A robot's floor track is welded up in two modules, each with two of these members running lengthwise under the rails. Sizes are in mm from the member's mid-length, centreline and underside.
- Length 2,000. It lies on cross bearers at up to 1,000 centres.
- A rail runs along the top, 10 off the centreline. A guide block presses on it with up to 20 kN, and the sag between bearers must stay under 0.8.
- Flat bars that seat the rail are welded along the top, from 20 inside the centreline to 40 outside it. On one side of the track the bar also seats the drive's rack, and reaches 90 outside.
- At the track's middle, four M10 screws come up from below: 56 apart across, 40 apart along, centred 40 from the end.
- A sheet cover is held on the inner side by M6 screws at ±250 and ±750, 53 up.
- One version should serve left and right, in either module.
- 800 a year.

This is a long, straight member that is bent and twisted, so I take S355 box section, 120 x 80 x 10 mm, sawn to 2,000 mm.

With 20 kN midway between bearers 1,000 mm apart, the moment is 20 x 1.0 / 4 = 5 kNm. The section modulus is about 77 cm³, so the stress is 65 MPa. Treated as simply supported, the beam sags about 0.6 mm, inside the 0.8 mm allowed.

The 10 mm wall also takes the threads. An M10 gets 6.7 turns and an M6 ten, so no nuts are needed inside a closed tube. The 120 mm width leaves room for the rail's seat and for a weld beside it. The bar that also seats the rack stands 30 mm out past the beam, so its outer weld runs beneath it, along the beam's rounded edge.

Both ends get the same four M10 threads, though only one end is joined. With the M6 row symmetrical about the middle, one drilled beam then fits all four places.

The part in build123d (millimetres):

```python
"""Beam. Its ends are alike, so that it serves on either side of either module.

x counts from the track's middle, y from the beam's mid-length and z from the floor: the beam's centreline is at x = 260, its underside at z = 40.
"""

from collections import namedtuple
from build123d import *

TRACK_LENGTH = 4000
MODULE_L = TRACK_LENGTH // 2  # two welded modules, each milled in one clamping, are bolted together on the middle sleeper
BEAM_W, BEAM_H, BEAM_WALL, BEAM_R, BEAM_X = 120, 80, 10, 15, 260
SLEEPER, SLEEPER_TOP = (830, 260, 20), 40
JOINT_SEAT = (90, 80)
JOINT_HOLES = (56, 40)
COVER_T = 3
RAIL_COVER = ((198.5, 83), (198.5, 212), (223, 236.5), (328, 236.5))
RAIL_COVER_SCREW_Z = 93
PITCH = {3: 0.5, 4: 0.7, 5: 0.8, 6: 1, 8: 1.25, 10: 1.5, 12: 1.75, 14: 1.5, 16: 2, 20: 2.5, 24: 3, 32: 1.5}
TAP_DRILL = {3: 2.5, 4: 3.3, 5: 4.2, 6: 5, 8: 6.8, 10: 8.5, 12: 10.2, 14: 12.5, 16: 14, 20: 17.5, 24: 21, 32: 30.5}
HERE = Location()
FROM_X = Rot(0, -90, 0)
FROM_Y = Rot(90, 0, 0)
DOWN = Rot(180, 0, 0)
CUT = Mode.SUBTRACT
Bore = namedtuple("Bore", "place d depth kind tap tap_depth")
hole_table = []  # the holes of the piece that was built last, for its drilling jig


def grid(place, xs, ys):
    return [place * Pos(x, y) for x in xs for y in ys]


def both(size):
    return (-size / 2, size / 2)


def sunk(places, depth):
    return [p * Pos(0, 0, -depth) for p in places]


def outline(points):
    """A sketch through (x, y) points; a third number rounds that corner."""
    with BuildSketch() as sketch:
        Polygon(*[p[:2] for p in points], align=None)
        for x, y, radius in (p for p in points if len(p) == 3):
            fillet(sketch.vertices().sort_by_distance((x, y, 0))[0], radius)
    return sketch.sketch


def pad(w, h, r=0):
    with BuildSketch() as sketch:
        RectangleRounded(w, h, r) if r else Rectangle(w, h)
    return sketch.sketch


def spin(profile, place=HERE, mode=Mode.ADD):
    """Revolves an (r, z) profile about the z axis of place."""
    revolve(place * Plane.XZ.location * outline(profile), Axis(place), mode=mode)


def prism(sketch, z0, z1, place=HERE, mode=Mode.ADD, taper=0):
    """Extrudes a sketch from z0 to z1 of place, narrowing toward z1."""
    face = sketch.face() if sketch.face().normal_at().Z * (z1 - z0) > 0 else -sketch.face()
    extrude(place * Pos(0, 0, z0) * face, abs(z1 - z0), taper=taper, mode=mode)


def drill(places, d, depth, kind="through", tap=0, tap_depth=0):
    """Holes down -z of each place. kind: through, blind (to the drill's point), flat or reamed."""
    point = 0.3 * d if kind in ("blind", "reamed") else 0
    thread = [(d / 2, -tap_depth), (tap / 2, -tap_depth), (tap / 2, 0)] if 0 < tap_depth < depth else []
    radius = tap / 2 if tap_depth == depth else d / 2
    with BuildPart() as cutter:
        spin([(0, 0), (0, -depth), (radius, point - depth), *(thread or [(radius, 0)])])
    with Locations(*places):
        add(cutter.part, mode=CUT)
    hole_table.extend(Bore(p, d, depth, kind, tap, tap_depth) for p in places)


def tapped(places, size, depth, through=False, pitches=3):
    """Threads, drawn at their major diameter; blind ones are drilled so many pitches deeper."""
    run_out = 0 if through else pitches * PITCH[size] + 0.3 * TAP_DRILL[size]
    drill(places, TAP_DRILL[size], depth + run_out, "through" if through else "blind", size, depth)


JOINT_SCREWS = grid(Pos(0, 0, -SLEEPER[2]) * DOWN, *map(both, JOINT_HOLES))
BEAM_SCREWS = [Pos(RAIL_COVER[0][0] - COVER_T / 2, MODULE_L / 4 * (k - 1.5), RAIL_COVER_SCREW_Z) * FROM_X for k in range(4)]


def box_section(length, middle):
    prism(pad(BEAM_W, BEAM_H, BEAM_R), *both(length), middle)
    prism(pad(BEAM_W - 2 * BEAM_WALL, BEAM_H - 2 * BEAM_WALL, BEAM_R - BEAM_WALL), *both(length), middle, CUT)


with BuildPart() as part:
    box_section(MODULE_L, Pos(BEAM_X, 0, SLEEPER_TOP + BEAM_H / 2) * FROM_Y)
    tapped(sunk(BEAM_SCREWS, COVER_T), 6, BEAM_WALL, through=True)
    tapped([Pos(BEAM_X, y, SLEEPER_TOP) * p for y in both(MODULE_L - JOINT_SEAT[1]) for p in sunk(JOINT_SCREWS, SLEEPER[2])], 10, BEAM_WALL, through=True)

result = part.part
```
